With the cover off and the foam lifted out, a user's fingers must not reach the fan wheel below the air intake. The guard stands in a tray 297.6 mm square inside. From the tray's floor, the wheel begins 13 mm down, under a central inlet 164 mm across, and the cover's underside is 29.4 mm up. A foam pad 5 mm thick, the size of the tray, has to lie flat on the guard beneath that cover. Up to 490 m³/h of room air passes through both. The yearly need is 1,000.

Distance and slot width together keep fingers out. The deck's top is 23 mm above the floor, which puts it 36 mm from the wheel and leaves 1.4 mm over the foam. The slots are 8 mm wide, so only a fingertip enters.

There are 216 slots, 30 x 8 mm, giving 51,800 mm² of opening; 490 m³/h passes at 2.6 m/s. One turret-punch tool makes every slot with a single hit, which is quicker than tracing 216 outlines with a laser. Webs of 2 and 3 mm remain in the 1 mm DC01 sheet.

Two opposite edges are bent down as legs, and the other two stay flat. At 294 mm square it drops into the tray with 1.8 mm to spare on each side. No torch reaches the legs' feet through that gap or the 8 mm slots, so the guard is tacked from above, along its two bent edges, to the tray's walls; strips of 1.5 mm sheet, 21 mm high, are first slipped into the gaps there as filler.

The part in CadQuery (millimetres):

```python
"""Fan guard, drawn upside down: the deck's top is at z = 0, and the legs rise to the tray's floor at z = 23."""

import cadquery as cq

THIN = 1
GRID, GRID_H, GRID_SLOT, GRID_PITCH, GRID_COUNT = 294, 23, (30, 8), (33, 10), (8, 27)
BASE = (True, True, False)


def pan(length, width, height, t):
    """Folded tray with plain walls at -y and +y, open at its ends."""
    inside = (
        cq.Workplane("XY", origin=(0, 0, t))
        .box(length, width - 2 * t, height, centered=BASE)
        .edges("|X and <Z")
        .fillet(t)
    )
    return (
        cq.Workplane("XY")
        .box(length, width, height, centered=BASE)
        .edges("|X and <Z")
        .fillet(2 * t)
        .cut(inside)
    )


slots = (
    cq.Workplane("XY")
    .rarray(*GRID_PITCH, *GRID_COUNT)
    .box(*GRID_SLOT, 4 * THIN, combine=False)
)

guard = pan(GRID, GRID, GRID_H, THIN).cut(slots, clean=False)

result = guard
```
